A warehouse robot's drive wheel sits on a rocker that tilts 2.5 degrees each way about a 20 mm pin. This part holds the pin's inner end on the welded steel chassis. All positions are from the pin's axis.
- Base plate: top face 37 mm below.
- A cross beam, 12 mm thick and 70 mm high from the base, butts against the inner face 6 to 18 mm ahead. A half-round notch of 15 mm radius in its end, centred at the pin's height, lets the reamer and the pin run out.
- A rib, 12 mm thick and 35 mm high, butts against the same face 100 to 112 mm ahead.
- The wheel's motor passes overhead. At full tilt its underside is 41 mm up at 24 mm ahead, falling in a straight line to 11 mm up at 118 mm ahead.
- The rocker's thrust shim, 28 mm across, bears on the outer face.
- Load: up to 6 kN, upright, as the rocker's castor stands inboard of the pin.
- One on each side of the robot; 3,000 a year.

The lug has to tie pin, beam and rib together without touching the motor. I cut it from 12 mm S355 plate by laser, which welds readily to the base.

It is 144 mm long. At the beam it stands 70 mm high, flush with the beam's top, and this height runs 6 mm past the beam to leave room for a weld. From there the top slopes down to the rib's 35 mm and ends 6 mm past the rib. At full height throughout, the front end would be 33 mm above the axis, where the motor comes down to 11. The slope keeps at least 7 mm clear.

The load presses on 20 × 12 mm of bore: 6,000/240 = 25 MPa. Thickness therefore follows welding and stiffness, not strength.

Welding pulls plates out of line, so the 20 mm H7 bore is drilled and reamed afterwards, together with the lug at the pin's other end. Both mouths have a 0.5 mm chamfer, and the flat plate serves either side.

The part in CadQuery (millimetres):

```python
"""Inner lug. As high as the cross beam, and falling under the motor to the side rib."""

import cadquery as cq

BASE_Z, BASE_T = 30, 8
FLOOR = BASE_Z + BASE_T  # the base plate's top
RIB_W = 12
RIB_H = 35
SIDE_RIB_Y = -134
BEAM_Y = -228
BEAM_H = 70
PIVOT_Y = 240
PIVOT_Z = 75
FORK_T = 12
INNER_LUG_BACK = 26
PIN_D = 20


def pivot_lug(*top):
    """About the pivot, x forward and y up, from its upper corners."""
    foot = FLOOR - PIVOT_Z
    return (
        cq.Workplane("XY")
        .polyline([(top[-1][0], foot), (top[0][0], foot), *top])
        .close()
        .moveTo(0, 0)
        .circle(PIN_D / 2)  # H7, in line with its fellow
        .extrude(FORK_T)
        .edges("%CIRCLE")
        .chamfer(0.5)
        .edges("|Z")
        .edges("<X")
        .edges(">Y")
        .fillet(12)
    )


high, low = (FLOOR + height - PIVOT_Z for height in (BEAM_H, RIB_H))

result = pivot_lug((PIVOT_Y + SIDE_RIB_Y + RIB_W, low), (PIVOT_Y + BEAM_Y + RIB_W, high), (-INNER_LUG_BACK, high))
```
